Rear cap of an air turbine; it shares out the lines. Datum: its rear face, seated in the body's 66 mm pocket.

On radius 27 the body delivers air at 54, 126, 198, 270 and 342°, through 7 x 1 O-rings, and solvent at 18°; a return tube leaves at 300° and a 4.6 mm pickup passes at 162°. Three M4 bolts (90, 216, 324°), four M3 screws with heads behind (3, 108, 180, 252°) and two 3 mm dowels (72, 285°) share that circle.

The thrust plate in front needs drive air (54°) also at 234°, and bearing air (270°) all round radius 10. Spent air arrives at radius 15.5, 15° either side of 105, 225 and 345°.

A feed holder enters the centre: 11.9 mm land to 2.7, 9.9 mm to 7.9, solvent between their O-rings. Air 6.2 bar, solvent 10.3; 300 yearly.

The cap is really a manifold 8 mm thick. Aluminium is light and mills quickly, so a turned disc of 65.7 mm gets its channels cut from the front, where the thrust plate covers them.

Drive air runs round a half-circle channel on radius 21, 3.2 wide and 5 deep. Its 16 mm² lets the far nozzle fill freely, and 3 mm of floor remains. A ring groove on radius 10, 2.4 by 2 mm, spreads the bearing air and joins both the supply at 270° and the return at 300°. Three curved slots, 4.8 mm wide, let each pair of exhaust holes through.

The centre is bored 12 mm to a depth of 5.1, then 10 mm. Since the holder's large land ends at 2.7, a ring-shaped gap is left between the two O-rings, and solvent reaches the holder at any angle. It comes through a 2.5 mm hole drilled in from the rim and closed by an M3 plug. That hole passes 0.95 mm under the ring groove.

The part in build123d (millimetres):

```python
"""Back cap."""

import math
from build123d import *

PITCH = {2.5: 0.45, 3: 0.5, 4: 0.7, 5: 0.8, 10: 1.5, 14: 2}
CLEAR = {3: 3.4, 4: 4.5, 10: 10.5, 14: 14.5}
SINK = {3: (6, 3.2), 4: (7.4, 4.2)}  # counterbores for socket screws
EDGE = 0.4
DRILL_POINT = 118
PORT_SEAL = (8.8, 0.75)
PORT_R = 27
DRIVE, SHAPE_IN, SHAPE_OUT, BEARING, BRAKE = AIR_ANGLES = (54, 126, 198, 270, 342)
WASH, FIBRE, EXHAUST, RETURN = LINE_ANGLES = (18, 162, 234, 306)
HEAD_RETURN = 300
AIR_D = 4.5
WASH_D = 3
HEAD_LINES = (WASH, HEAD_RETURN)
STACK_D = 66
BACK_T = 8
STACK_SCREWS, TURBINE_BOLTS, DOWEL = (3, 108, 180, 252), (90, 216, 324), 72
DOWEL_D = 3
DOWEL_PLAY = 0.1
STACK_DOWEL = 285
DISC_PLAY = 0.3
NOZZLES = (DRIVE, DRIVE + 180)
CHANNEL_R, CHANNEL_W, CHANNEL_DEEP = 21, 3.2, 5  # drive air to the far nozzle
FEED_R, FEED_W, FEED_DEEP = 10, 2.4, 2  # bearing air to the rear thrust film
VENT_R, VENT_W, VENT_ANGLES, VENT_SPAN = 15.5, 4.8, (105, 225, 345), 15
PICKUP_D = 4.6
PICKUP_PLAY = 0.2
PICKUP_HOLE = PICKUP_D + PICKUP_PLAY
HOLDER_BORES = (12, 10)
HOLDER_STEP_Z = 5.1
CENTRE_WASH_Z = 3.8


def polar(r, *angles):
    return [(r * math.cos(math.radians(a)), r * math.sin(math.radians(a))) for a in angles]


def radial(angle, z):
    """The plane at height z whose normal points outward at that angle."""
    return Plane((0, 0, z), (0, 0, 1), (*polar(1, angle)[0], 0))


def tap_drill(d, pitch):
    return round(d - pitch + 0.001, 1)


def broken(section):
    """A section's corners as (radius, z, radius of the arc that ends there: positive to the left, 0 for a line)."""
    spots, path = [Vector(p[0] / 2, p[1]) for p in section], []
    for k, (here, point) in enumerate(zip(spots, section)):
        size, radius = (*point[2:], 0, 0)[:2]
        back, on = (spots[k - 1] - here).normalized(), (spots[(k + 1) % len(spots)] - here).normalized()
        if radius:
            size = radius / math.tan(math.radians(back.get_angle(on)) / 2)
        if size:
            path += [(*tuple(here + back * size)[:2], 0), (*tuple(here + on * size)[:2], math.copysign(radius, on.cross(back).Z))]
        else:
            path.append((here.X, here.Y, 0))
    return path


def half_section(section):
    path = broken(section)
    with BuildSketch(Plane.XZ) as half:
        with BuildLine():
            for a, b in zip(path[-1:] + path, path):
                if b[2]:
                    RadiusArc(a[:2], b[:2], -b[2])
                else:
                    Line(a[:2], b[:2])
        make_face()
    return half.sketch


def hole(spots, d, z0, z1, point=False, on=Plane.XY):
    """Holes from z0 to z1, flat at the end or with the drill's point beyond it."""
    tip = z1 + math.copysign(d / 2 / math.tan(math.radians(DRILL_POINT / 2)), z1 - z0) * point
    bit = Solid.revolve(half_section([(0, z0), (d, z0), (d, z1), (0, tip)]).face(), 360, Axis.Z)
    add([bit.moved(on.location * Pos(x, y)) for x, y in spots], mode=Mode.SUBTRACT)


def slot(a, b, width, z0, z1):
    with BuildSketch(Plane.XY.offset(min(z0, z1))) as plan:
        SlotArc(Edge.make_line(a, b), width)
    extrude(plan.sketch, abs(z1 - z0), mode=Mode.SUBTRACT)


def arc_slot(r, start, end, width, z0, z1):
    with BuildSketch(Plane.XY.offset(min(z0, z1))) as plan:
        SlotArc(Edge.make_three_point_arc(*polar(r, start, (start + end) / 2, end)), width)
    extrude(plan.sketch, abs(z1 - z0), mode=Mode.SUBTRACT)


def port(*angles):
    return polar(PORT_R, *angles)


CENTRE = [(0, 0)]
PLATE_D = STACK_D - DISC_PLAY
DOWELS = port(DOWEL, STACK_DOWEL)
BACK_CAP = [
    (HOLDER_BORES[0], 0, EDGE), (PLATE_D, 0, EDGE), (PLATE_D, BACK_T, EDGE), (HOLDER_BORES[1], BACK_T, 0.2), (HOLDER_BORES[1], HOLDER_STEP_Z, EDGE), (HOLDER_BORES[0], HOLDER_STEP_Z),
]
CENTRE_WASH_PLANE, WASH_PLUG_TAP = radial(WASH, CENTRE_WASH_Z), 4.5

with BuildPart() as cap:
    revolve(half_section(BACK_CAP), Axis.Z)
    # rear face: ports with their seals, screws, lines, pickup
    hole(port(*AIR_ANGLES), AIR_D, 0, BACK_T)
    hole(port(*AIR_ANGLES), PORT_SEAL[0], 0, PORT_SEAL[1])
    hole(port(*TURBINE_BOLTS), CLEAR[4], 0, BACK_T)
    hole(port(*STACK_SCREWS), CLEAR[3], 0, BACK_T)
    hole(port(*STACK_SCREWS), SINK[3][0], 0, SINK[3][1])
    hole(DOWELS, DOWEL_D + DOWEL_PLAY, 0, BACK_T)
    hole(port(*HEAD_LINES), WASH_D, 0, BACK_T)
    hole(port(FIBRE), PICKUP_HOLE, 0, BACK_T)
    # solvent from the wash port to the feed holder; a screw plugs the hole's mouth
    hole(CENTRE, tap_drill(3, PITCH[3]), STACK_D / 2, 0, on=CENTRE_WASH_PLANE)
    hole(CENTRE, 3, STACK_D / 2, PLATE_D / 2 - WASH_PLUG_TAP, on=CENTRE_WASH_PLANE)
    # three exhaust slots
    for angle in VENT_ANGLES:
        arc_slot(VENT_R, angle - VENT_SPAN, angle + VENT_SPAN, VENT_W, 0, BACK_T)
    # drive air round to the second nozzle
    arc_slot(CHANNEL_R, *NOZZLES, CHANNEL_W, BACK_T, BACK_T - CHANNEL_DEEP)
    for angle in NOZZLES:
        slot(*port(angle), *polar(CHANNEL_R, angle), CHANNEL_W, BACK_T, BACK_T - CHANNEL_DEEP)
    # bearing air to the thrust film, and on to the return line
    revolve(half_section([(2 * FEED_R + way * FEED_W, z) for way, z in ((-1, BACK_T - FEED_DEEP), (1, BACK_T - FEED_DEEP), (1, BACK_T), (-1, BACK_T))]), Axis.Z, mode=Mode.SUBTRACT)
    for angle in (BEARING, HEAD_RETURN):
        slot(*port(angle), *polar(FEED_R + 0.2, angle), FEED_W, BACK_T, BACK_T - FEED_DEEP)

result = cap.part
```
